Design the floor and rear socket panel of a 230 V bench heater. It carries the electrics, ties them to earth and closes a plastic case. Measure x from the centre line, y from the case's front edge, z from the floor's underside.

The case's rebate is 207 wide, from y 13.8 to 281.4, and 1.5 deep. Four M3 pillars stand on the floor with their feet at z 5.5, at x ±89, y 92 and 248. M3 feet: x ±88, y 30 and 272. Power board spacers, for 4.2 mm holes: x -35 and 55, y 22 and 64. M4 earth stud: x -46, y 258.

The rear face is at y 285, inside a case opening up to z 49, which narrows upwards from 203.6 to 201.9 wide. Above it, the inside of the case's wall is at y 285.9. The rear face takes a snap-in inlet for 1.5 mm panels, 47.5 x 27.5, centred at x 0, z 23, and a 6.2 mm probe socket at x -70, z 20. A plug pushes with up to 50 N. Spilt liquid drips at x -95, y 180. Wires run along both sides, the mains only on the side away from the drip, and need tying. Cooling air enters here. Quantity: 2,400 a year.

One sheet bent up at the rear gives floor and socket panel a single earthed piece. I use 1.52 mm galvanised steel, which suits the snap-in inlet. The plug's 50 N acts 23 mm up on a bend 200 mm wide: 50 x 23 / 77 = 15 MPa.

A turret press with stock tools makes the holes and forms, so no dedicated die is needed, and one brake bend finishes it. Its inside radius equals the sheet's thickness.

The pillar seats are embossed 4 mm upwards, which brings their tops to 5.5 mm and sinks the screw heads above the underside. Formed collars give the M3 foot threads 2.8 mm of depth instead of 1.5. Four lanced bridges, 3 mm high, take cable ties without loose clips. Ten slots of 20 x 3 mm let air in, eight in the rear let it out, and a 6.2 mm hole drains the drip point.

The part in build123d (millimetres):

```python
"""Base. Steel floor with a rear flange for the sockets."""

from build123d import *

WIDTH = 210
FLOOR = 10  # the housing's rim, on its feet
LIP = 1.5  # the wall outside the base's rebate
CLEAR_M3 = 3.4
WELL_Y = 166
SPOUT_AT = (-95, 14)
SHEET, BASE_FRONT, BASE_BACK, SOCKET_Y, SOCKET_W, SOCKET_TOP = 1.52, 14.2, 281, 285, 200, 64
BASE_W = WIDTH - 2 * LIP - 0.8
SEAT_D = 10
SEAT_H = 4
BASE_SCREWS = [(x, y) for x in (-89, 89) for y in (92, 248)]
FEET = [(x, y) for x in (-88, 88) for y in (30, 272)]
FOOT_COLLAR = 1.3
SLOT, SLOTS = (20, 3), [(x, 48 + 7 * k) for x in (-72, 72) for k in range(5)]
REAR_SLOTS = [(x, z) for x in (-76, -48, 48, 76) for z in (45, 52)]  # warm air leaves here
BRIDGE, BRIDGES = (18, 4, 3), [(x, y) for x in (-96, 96) for y in (135, 210)]  # lanced for the harness's ties
INLET_AT, INLET_CUT, JACK_AT, JACK_HOLE, STUD_AT = (0, 33), (47.5, 27.5), (-70, 30), 6.2, (-46, 258)
POWER_AT = (10, 43)
STANDOFF = (4.2, 8)
POWER_SCREWS = [(x, y) for x in (-45, 45) for y in (-21, 21)]
UP = (Align.CENTER, Align.CENTER, Align.MIN)
DRAIN_AT = (SPOUT_AT[0], WELL_Y + SPOUT_AT[1])

bend = SOCKET_Y - 2 * SHEET
with BuildPart() as base:
    with BuildSketch(Plane.YZ):
        with BuildLine():
            FilletPolyline((BASE_FRONT, 0), (SOCKET_Y, 0), (SOCKET_Y, SOCKET_TOP - FLOOR), radius=2 * SHEET)
            FilletPolyline((BASE_FRONT, SHEET), (bend + SHEET, SHEET), (bend + SHEET, SOCKET_TOP - FLOOR), radius=SHEET)
            Line((BASE_FRONT, 0), (BASE_FRONT, SHEET))
            Line((SOCKET_Y, SOCKET_TOP - FLOOR), (bend + SHEET, SOCKET_TOP - FLOOR))
        make_face()
    extrude(amount=SOCKET_W / 2, both=True)
    with Locations((0, BASE_FRONT, 0)):
        Box(BASE_W, BASE_BACK - BASE_FRONT, SHEET, align=(Align.CENTER, Align.MIN, Align.MIN))
    with Locations(*BASE_SCREWS):  # embossed seats
        with Locations((0, 0, SHEET)):
            Cone(SEAT_D / 2 + SEAT_H, SEAT_D / 2, SEAT_H, align=UP)
        Cone(SEAT_D / 2 + SEAT_H, SEAT_D / 2, SEAT_H, align=UP, mode=Mode.SUBTRACT)
        Hole(CLEAR_M3 / 2 + 0.2)
    with Locations(*FEET):  # tapped collars, M3
        Cylinder((3 + SHEET) / 2, SHEET + FOOT_COLLAR, align=UP)
        Hole(1.5)
    for z, mode in ((SHEET, Mode.ADD), (0, Mode.SUBTRACT)):
        with BuildSketch(*[Plane.YZ.offset(x).shift_origin((x, y, z)) for x, y in BRIDGES]):
            Trapezoid(BRIDGE[0], BRIDGE[2], 45, align=(Align.CENTER, Align.MIN))
        extrude(amount=BRIDGE[1] / 2, both=True, mode=mode)
    with BuildSketch():
        with Locations(DRAIN_AT):
            Circle(JACK_HOLE / 2)
        with Locations(*SLOTS):
            SlotOverall(*SLOT)
        with Locations(*[(POWER_AT[0] + x, POWER_AT[1] + y) for x, y in POWER_SCREWS]):
            Circle(STANDOFF[0] / 2)
        with Locations(STUD_AT):
            Circle(2)
    extrude(amount=SHEET, mode=Mode.SUBTRACT)
    with BuildSketch(Plane.XZ.offset(-SOCKET_Y)):
        with Locations((INLET_AT[0], INLET_AT[1] - FLOOR)):
            Rectangle(*INLET_CUT)  # IEC C14 inlet with switch and fuse
        with Locations((JACK_AT[0], JACK_AT[1] - FLOOR)):
            Circle(JACK_HOLE / 2)
        with Locations(*[(x, z - FLOOR) for x, z in REAR_SLOTS]):
            SlotOverall(*SLOT)
    extrude(amount=SHEET, mode=Mode.SUBTRACT)

result = base.part
```
